Under a toy quadcopter's belly, a soft lithium pouch cell of 42 × 25 × 8.2 mm must slide in from the rear, with 9 mm behind it for its connector and a 4 mm foam pad in front, squeezed to 2.8 mm. From the body's centre on its seam, x to the nose, the belly is flat at z −14.5 with screw holes at (±21, ±16.8), and two rails under it end at z −16.8, over the cell's edges. A door turns on a 1.6 mm upright pin at (−26.9, 14.9), and its 3 mm wide latch barb drops 0.55 mm below the bay's floor at x −23.5, y −10.5. An 8 g camera hangs from the underside on screws at (13, −15) and (−15.5, 15), and openings for plugs lie beyond y −16 between x −5 and 10. The craft is dropped from 1 m and should be light; 100,000 a year.

The tray is a box that is open at the top and the rear, so a two-plate mould makes it in ABS without slides: the core shuts off at the open end.

Its floor lies 9 mm under the rails, which leaves the 8.2 mm cell 0.8 mm to swell at its edges. Inside it is 26.7 mm wide at the floor, 1.7 mm more than the cell. Outside it is 29 mm wide, which keeps it clear of the openings for plugs. It runs from x −25 to 30, long enough for connector, cell and pad.

Walls are 0.95 mm. Four ears, 1.5 mm thick, stand out from the top edge, and their screws are reached from below. Two posts run the tray's full height beside the walls and take the camera's screws.

A 2 × 4.2 mm slot in the floor catches the latch, and a lug behind the left corner has a 1.8 mm hole for the door's pin. A 42 × 17 mm window in the floor saves 0.7 g.

CAD program (CadQuery, mm):

```python
"""Battery tray."""

import math
import cadquery as cq

TRAY_WALL = 0.95
DRAFT = 0.6  # degrees, on bosses, ribs and cored holes
PLAY = 0.1
PILOT = 1.1
CLEARANCE = 1.6
BOSS = 3.2
PLINTH_Z = -14.5
TRAY_X, TRAY_WIDTH, TRAY_Z = (-25, 30), 29, -26.8
TRAY_WINDOW = (5.5, 42, 17)  # over the camera: x, length, width
TRAY_SCREW, TRAY_EAR, CAMERA_EARS = (21, 16.8), (4.4, 1.5), [(13, -15), (-15.5, 15)]
CATCH_X, CATCH_SIZE = -23.7, (2, 4.2)  # the latch's slot in the floor, which the cell slides over
DOOR_HINGE = (-26.9, 14.9)
DOOR_PIN = 1.6
LATCH_Y = (-12, 2.5)
LATCH_NOSE = (4, 3)
QUADRANTS = [(1, 1), (1, -1), (-1, -1), (-1, 1)]


def tan(degrees):
    return math.tan(math.radians(degrees))


def polar(radius, degrees):
    return radius * math.cos(math.radians(degrees)), radius * math.sin(math.radians(degrees))


def post(at, root, tip, d, draft=DRAFT):
    """A boss or a cored hole along z, d across at its tip and wider toward its root."""
    way = 1 if tip > root else -1
    height = abs(tip - root)
    return cq.Solid.makeCone(
        d / 2 + height * tan(draft), d / 2, height, cq.Vector(*at, root), cq.Vector(0, 0, way)
    )


def tray_screw_places():
    return [(sx * TRAY_SCREW[0], sy * TRAY_SCREW[1]) for sx, sy in QUADRANTS]


def rounded(length, width, radius):
    return cq.Sketch().rect(length, width).vertices().fillet(radius)


def tray_body(inset=0.0):
    """The tray's outside or its room; both run on past the open rear end."""
    length, width, radius = 70, TRAY_WIDTH - 2 * inset, 2 - inset
    depth = PLINTH_Z - TRAY_Z
    taper = depth * tan(1)
    top = rounded(length, width, radius)
    bottom = rounded(length - 2 * taper, width - 2 * taper, radius - taper)
    return (
        cq.Workplane("XY", origin=(TRAY_X[1] - inset - length / 2, 0, PLINTH_Z + inset))
        .placeSketch(top, bottom.moved(cq.Location(cq.Vector(0, 0, -depth))))
        .loft(ruled=True)
    )


def tray_mouth():
    return cq.Plane(origin=(TRAY_X[0], 0, TRAY_Z), xDir=(0, 1, 0), normal=(1, 0, -tan(DRAFT)))


tray = tray_body()
for at in CAMERA_EARS:
    tray = tray.union(post(at, PLINTH_Z, TRAY_Z, BOSS))

# ears, screwed from outside
ears = (
    cq.Workplane("XY", origin=(0, 0, PLINTH_Z))
    .pushPoints([(-TRAY_SCREW[0], 0), (TRAY_SCREW[0], 0)])
    .slot2D(2 * TRAY_SCREW[1] + TRAY_EAR[0], TRAY_EAR[0], 90)
    .pushPoints(tray_screw_places())
    .circle(CLEARANCE / 2)
    .extrude(-TRAY_EAR[1])
)
tray = tray.union(ears)

for at in CAMERA_EARS:
    tray = tray.cut(post(at, TRAY_Z, TRAY_Z + 7, PILOT - 0.1))
tray = tray.cut(tray_body(TRAY_WALL))
tray = tray.cut(cq.Workplane(tray_mouth()).rect(100, 100).extrude(-50))

window = (
    cq.Workplane("XY", origin=(TRAY_WINDOW[0], 0, TRAY_Z))
    .placeSketch(rounded(*TRAY_WINDOW[1:], 2))
    .extrude(TRAY_WALL)
)
catch = (
    cq.Workplane("XY", origin=(CATCH_X + CATCH_SIZE[0] / 2, LATCH_Y[0] + LATCH_NOSE[1] / 2, TRAY_Z))
    .placeSketch(rounded(*CATCH_SIZE, 0.3))
    .extrude(TRAY_WALL)
)
tray = tray.cut(window).cut(catch)

# the door's lower bearing
r = TRAY_X[0] - DOOR_HINGE[0]
bearing = (
    cq.Workplane("XY", origin=(*DOOR_HINGE, TRAY_Z))
    .circle(r)
    .extrude(TRAY_WALL)
    .polyline([(r, 0), polar(r, 215), (2 * r, -6.8), (2 * r, -1), (r, -1)])
    .close()
    .extrude(TRAY_WALL)
    .moveTo(0, 0)
    .circle(DOOR_PIN / 2 + PLAY)
    .cutBlind(TRAY_WALL)
)

result = tray.union(bearing)
```
